- Holds a lift motor on the end of a drone's boom.
- Datum: where the motor's axis meets the boom's axis, at right angles (mm).
- Boom: carbon tube, 16 diameter with a 1 mm wall, ending 20 from the motor's axis. A 2 mm cross hole, square to both axes and 28 from the motor's axis, sets the motor's angle.
- Motor: its flat base sits 11 above the boom's axis and has four M3 threads on a 25 circle, at 45° to the boom. It gets warm.
- Loads: 26 N of thrust and 0.52 N m of torque, with vibration at up to 7,000 rpm.
- The motor must be removable, and so must the mount.
- Forty a year.

Heat and vibration are what loosen a motor, so the material and the screw seats come first. The mount is sintered from PA12, which bears the warmth and has no weak layers. The four motor screws pass through metal sleeves, pressed into the 5 mm thick plate. The sleeves take the screws' clamping force, and the nylon can't creep away under it. Medium threadlocker in the motor's threads keeps the screws from turning.

A sleeve with a bore of 16.2 mm grips the boom over 34 mm. It is slit underneath, and one M3 screw through two ears pinches it, which spreads the grip round the thin tube and lets the mount come off. The screw's nut has a nylon insert, so it doesn't shake off even if the ears creep and the screw slackens. A 2 mm dowel through the boom's cross hole sets the angle and backs the grip. It slides in its 2.05 mm holes, so a drop of glue at each end keeps it from shaking out; a thin punch drives it out when the mount must come off.

The plate is 36 mm across and reaches the sleeve through an arm 16 × 5 mm. Thrust bends that arm by 26 × 17 = 442 N mm, or 6.6 MPa, before counting the 5 mm gusset below it. The holes for dowel and sleeves are drilled clean.

The model, in CadQuery:

```python
"""Lift mount. From the boom's axis under the motor; the boom comes from +y, a pin sets the angle, and a screw pinches the slit sleeve."""

import cadquery as cq

BOOM_D = 16
PLAY, SLIDE = 0.2, 0.1  # play round the boom and under the motor; how much smaller the holes are than the metal sleeves pressed into them
M3_CLEAR = 3.4
PIN = 2
PIN_PLAY = 0.05
MOUNT_R, MOUNT_PLATE_D, MOUNT_PLATE, MOUNT_FROM, MOUNT_TO, BOOM_END = 11, 36, 5, 17, 54, 20
PINCH_Y, PINCH_Z, PINCH_WIDTH, PINCH_SLIT = 43, -14.5, 10, 2.5
MOUNT_PIN_Y, LIMITER_D = 28, 5
SHAFT_CLEAR = 10
LIFT_HOLES_R = 12.5  # four M3 on a 25 mm circle

sleeve = cq.Workplane("ZX", origin=(0, MOUNT_FROM, 0)).circle(MOUNT_R - PLAY).extrude(MOUNT_TO - MOUNT_FROM)

plate = (
    cq.Workplane("XY", origin=(0, 0, MOUNT_R - MOUNT_PLATE))
    .circle(MOUNT_PLATE_D / 2)
    .extrude(MOUNT_PLATE)
    .union(
        cq.Workplane("XY", origin=(0, 0, MOUNT_R - MOUNT_PLATE))
        .box(BOOM_D, BOOM_END, MOUNT_PLATE, centered=(True, False, False))
    )
)

gusset = (
    cq.Workplane("YZ")
    .polyline([
        (SHAFT_CLEAR / 2 + 1, MOUNT_R - MOUNT_PLATE),
        (MOUNT_FROM, -MOUNT_R + 2),
        (MOUNT_FROM, MOUNT_R - MOUNT_PLATE),
    ])
    .close()
    .extrude(2.5, both=True)
)

ears = (
    cq.Workplane("XY", origin=(0, MOUNT_FROM, -MOUNT_R - 2))
    .box(PINCH_WIDTH, MOUNT_TO - MOUNT_FROM, MOUNT_R + 2, centered=(True, False, False))
    .union(cq.Workplane("YZ").center(PINCH_Y, PINCH_Z).circle(5).extrude(PINCH_WIDTH / 2, both=True))
    .cut(cq.Workplane("YZ").center(PINCH_Y, PINCH_Z).circle(M3_CLEAR / 2).extrude(PINCH_WIDTH, both=True))
)

boom = cq.Workplane("ZX", origin=(0, BOOM_END, 0)).circle((BOOM_D + PLAY) / 2).extrude(MOUNT_TO)

# lead-in
lead_in = cq.Workplane(
    obj=cq.Solid.makeCone(
        BOOM_D / 2, BOOM_D / 2 + 0.7, 0.7, pnt=cq.Vector(0, MOUNT_TO - 0.7, 0), dir=cq.Vector(0, 1, 0)
    )
)

slit = (
    cq.Workplane("XY", origin=(0, BOOM_END, -2 * MOUNT_R))
    .box(PINCH_SLIT, MOUNT_TO, 2 * MOUNT_R, centered=(True, False, False))
)

shaft = cq.Workplane("XY").circle(SHAFT_CLEAR / 2).extrude(MOUNT_R)

# for metal sleeves, so that the screws don't load the nylon
limiters = (
    cq.Workplane("XY")
    .polarArray(LIFT_HOLES_R, 45, 360, 4)
    .circle((LIMITER_D - SLIDE) / 2)
    .extrude(MOUNT_R)
)

pin = cq.Workplane("YZ").center(MOUNT_PIN_Y, 0).circle((PIN + PIN_PLAY) / 2).extrude(MOUNT_R, both=True)

result = (
    sleeve.union(plate)
    .union(gusset)
    .union(ears)
    .cut(boom)
    .cut(lead_in)
    .cut(slit)
    .cut(shaft)
    .cut(limiters)
    .cut(pin)
)
```
